An operator teaches our welding arm by steering it from a handle under its flange. This is the handle's body; it also carries the torch. One per arm, 300 a year.

Zero is the middle of the flange's face. It has four M6 threads on a 50 mm circle, a 31.5 mm recess 4 mm deep, a 6 mm dowel 25 mm forward and a cable at its centre.

A control plate, 60 x 154 x 2 mm, starts 45 mm forward and slopes down at 53°. Its four M3 screws are 49 x 145 mm apart, and what hangs behind it reaches 21 mm below its outer face.

The torch's axis leans 20°, top forward, passing 181 mm forward and 141 mm down, level with its clamp's top. Its clamp brings a dovetail, 26 to 36 mm wide, 19 long and 14 high, starting 22 mm behind that axis, with an M6 screw along it. A side grip with two M5 screws, 11 mm apart, must fit left or right. Wrist drives can put 50 Nm into the body.

Three faces at three angles must keep their places to each other, or the torch points wrong. One solid piece does that best, milled from 6061 plate in seven set-ups and anodised; 300 a year would not repay a casting pattern plus the same machining.

The side view is one outline, 60 mm wide like the control plate. A pad under the flange runs into a sloping beam and ends in a foot for the torch. The beam holds a pocket of 54 x 138 mm, 21 mm deep, which leaves 3 mm side walls and a 5 mm floor. The nuts of the plate's outer buttons, 14 mm across flats and 18 mm from the middle, reach 26.1 mm with a corner outward, 0.1 mm into the wall of a 52 mm pocket. This one clears them by 0.9 mm at its sides and 0.4 mm at its lower end, however they are turned. As a channel it has a modulus of about 1030 mm³: 50 Nm of bending gives 49 MPa. Twist is harder on an open channel: with a torsion constant of about 2880 mm⁴, 50 Nm gives about 87 MPa of shear in the floor, a little over half of what makes 6061-T6 yield.

The flange screws sit on 10 mm of metal, their heads in wells from below. A 31.5 mm boss centres the body. A slanting 7 mm hole brings the cable from the flange into the pocket, so none shows outside. Both sides have the M5 threads for the grip.

The model, in CadQuery:

```python
"""Handle body."""

import math
import cadquery as cq

PITCH = {2: 0.4, 2.5: 0.45, 3: 0.5, 4: 0.7, 5: 0.8, 6: 1, 8: 1.25}
TAP_DRILL = {2.5: 2.05, 3: 2.5, 4: 3.3, 5: 4.2, 6: 5, 8: 6.8}
CLEAR = {2.5: 2.9, 3: 3.4, 4: 4.5, 5: 5.5, 6: 6.6, 8: 9}
SLIP = 0.04
PIN_PLAY = 0.05
SHEET = 2
TOOL_PCD, TOOL_PILOT, TOOL_DOWEL = 50, 31.5, 6  # ISO 9409-1-50-4-M6
HANDLE_W, PAD_REAR, PAD_H, PAD_SEAT = 60, 26, 25, 10
FACE_Y, FACE_L, FACE_SLOPE, BEAM = -45, 155, 53, 28
POCKET = (54, 138, 21)  # clears the outer buttons' nuts, however they are turned
FACE_SCREWS = (49, 145)
TORCH_LEAN = 20
TOE, TORCH_GAP, CLAMP_H = 22, 22, 28  # the handle's foot ahead of the faceplate; from there to the torch's axis
DOVETAIL, DOVETAIL_H = (36, 26, 19), 14  # wide, narrow, long
CLAMP_R = 24


def pos(x, y, z):
    return cq.Location((x, y, z))


def tilted(origin, degrees):
    """A frame at the origin given, turned about x."""
    return cq.Location(origin, (1, 0, 0), degrees)


def polar(r, degrees, z=0):
    return (r * math.cos(math.radians(degrees)), r * math.sin(math.radians(degrees)), z)


def circle_of(count, pcd, z, start=0):
    return [pos(*polar(pcd / 2, start + 360 * k / count, z)) for k in range(count)]


def corners(sides, z=0):
    return [pos(i * sides[0] / 2, j * sides[1] / 2, z) for i in (-1, 1) for j in (-1, 1)]


def on(base, places):
    return [base * at for at in places]


def holes(body, places, d, depth):
    for at in places:
        body = body.cut(cq.Workplane(cq.Plane(at)).circle(d / 2).extrude(-depth))
    return body


def blind_depth(d, depth):
    return depth + 2.5 * PITCH[d]


def tapped(body, places, d, depth):
    """Blind threads, with the drilled room under the tap."""
    body = holes(body, places, d, depth)
    return holes(body, places, TAP_DRILL[d], blind_depth(d, depth))


def rounded(points):
    """An outline whose corners (u, v, radius) are rounded."""
    sketch = cq.Sketch().polygon([p[:2] for p in points + points[:1]])
    for u, v, radius in points:
        if radius:
            corner = cq.selectors.NearestToPointSelector((u, v, 0))
            sketch = sketch.reset().vertices(corner).fillet(radius)
    return sketch.reset()


TOOL_BOLTS = circle_of(4, TOOL_PCD, 0, 45)
TOOL_PIN = pos(0, -TOOL_PCD / 2, 0)
FACE_TOP = tilted((0, FACE_Y, 0), FACE_SLOPE)  # the faceplate's outer face; -y runs down it
FACE_END = (FACE_TOP * pos(0, -FACE_L - 3, 0)).toTuple()[0]
TORCH = tilted(FACE_END, TORCH_LEAN) * pos(0, -TOE - TORCH_GAP, 0)  # on the torch's axis, level with the clamp's top
FACE_SCREW_PLACES = on(pos(0, -FACE_L / 2, 0), corners(FACE_SCREWS))
RELEASE = pos(0, TORCH_GAP + DOVETAIL[2] / 2, 0)
GRIP_SCREWS = [pos(0, TORCH_GAP + y, 7 - CLAMP_H) for y in (12, 23)]
WIRE_WAY = tilted((0, -44, -23), 103)  # from the pocket to the flange


def side_holes(side):
    face = cq.Location(cq.Plane((side * HANDLE_W / 2, 0, 0), (0, 1, 0), (side, 0, 0)))
    return [at * face for at in GRIP_SCREWS]


def handle_outline():
    """The body from the side: (y, z, radius)."""
    point = lambda base, y, z: (base * pos(0, y, z)).toTuple()[0][1:]
    slope, lean = math.radians(FACE_SLOPE), math.radians(FACE_SLOPE - TORCH_LEAN)
    seat_top = (FACE_Y + SHEET / math.sin(slope), 0)
    seat_end = point(TORCH, TORCH_GAP + TOE + SHEET / math.sin(lean), 0)
    heel = point(TORCH, TORCH_GAP + TOE + BEAM / math.sin(lean) - CLAMP_H / math.tan(lean), -CLAMP_H)
    knee = (FACE_Y + BEAM / math.sin(slope) - PAD_H / math.tan(slope), -PAD_H)
    return [
        (PAD_REAR, 0, 0),
        (*seat_top, 0),
        (*seat_end, 0),
        (*point(TORCH, TORCH_GAP, 0), 0),
        (*point(TORCH, TORCH_GAP, -CLAMP_H), 0),
        (*heel, 6),
        (*knee, 25),
        (PAD_REAR, -PAD_H, 4),
    ]


def dovetail_outline():
    """From above, in the torch's frame, with the shoulder that it stands on."""
    wide, narrow, long = DOVETAIL
    half = [
        (CLAMP_R - 2, TORCH_GAP - 8, 0),
        (CLAMP_R - 2, TORCH_GAP, 0),
        (narrow / 2, TORCH_GAP, 4.4),
        (wide / 2, TORCH_GAP + long, 3.5),
    ]
    return half + [(-x, y, r) for x, y, r in half[::-1]]


def make_handle_body():
    body = cq.Workplane("YZ").placeSketch(rounded(handle_outline())).extrude(HANDLE_W / 2, both=True)
    body = body.union(cq.Workplane("XY").circle((TOOL_PILOT - SLIP) / 2).extrude(3))

    pocket = cq.Sketch().rect(*POCKET[:2]).vertices().fillet(6).reset()
    pocket_plane = cq.Plane(FACE_TOP * pos(0, -FACE_L / 2, -SHEET))
    body = body.cut(cq.Workplane(pocket_plane).placeSketch(pocket).extrude(-POCKET[2]))
    body = body.cut(cq.Workplane(cq.Plane(TORCH)).placeSketch(rounded(dovetail_outline())).extrude(-DOVETAIL_H))

    body = holes(body, TOOL_BOLTS, CLEAR[6], PAD_SEAT)
    body = holes(body, on(pos(0, 0, -PAD_SEAT), TOOL_BOLTS), 11, 2 * PAD_H)
    body = holes(body, [TOOL_PIN], TOOL_DOWEL + PIN_PLAY, 7)
    body = holes(body, [pos(0, 0, 3)], 16, 21)
    body = holes(body, [WIRE_WAY], 7, 42)
    body = tapped(body, on(FACE_TOP * pos(0, 0, -SHEET), FACE_SCREW_PLACES), 3, 7.5)
    body = holes(body, [TORCH * RELEASE * pos(0, 0, -DOVETAIL_H)], 6, CLAMP_H - DOVETAIL_H)
    return tapped(body, on(TORCH, side_holes(-1) + side_holes(1)), 5, 13)  # the grip goes on either side


result = make_handle_body()
```
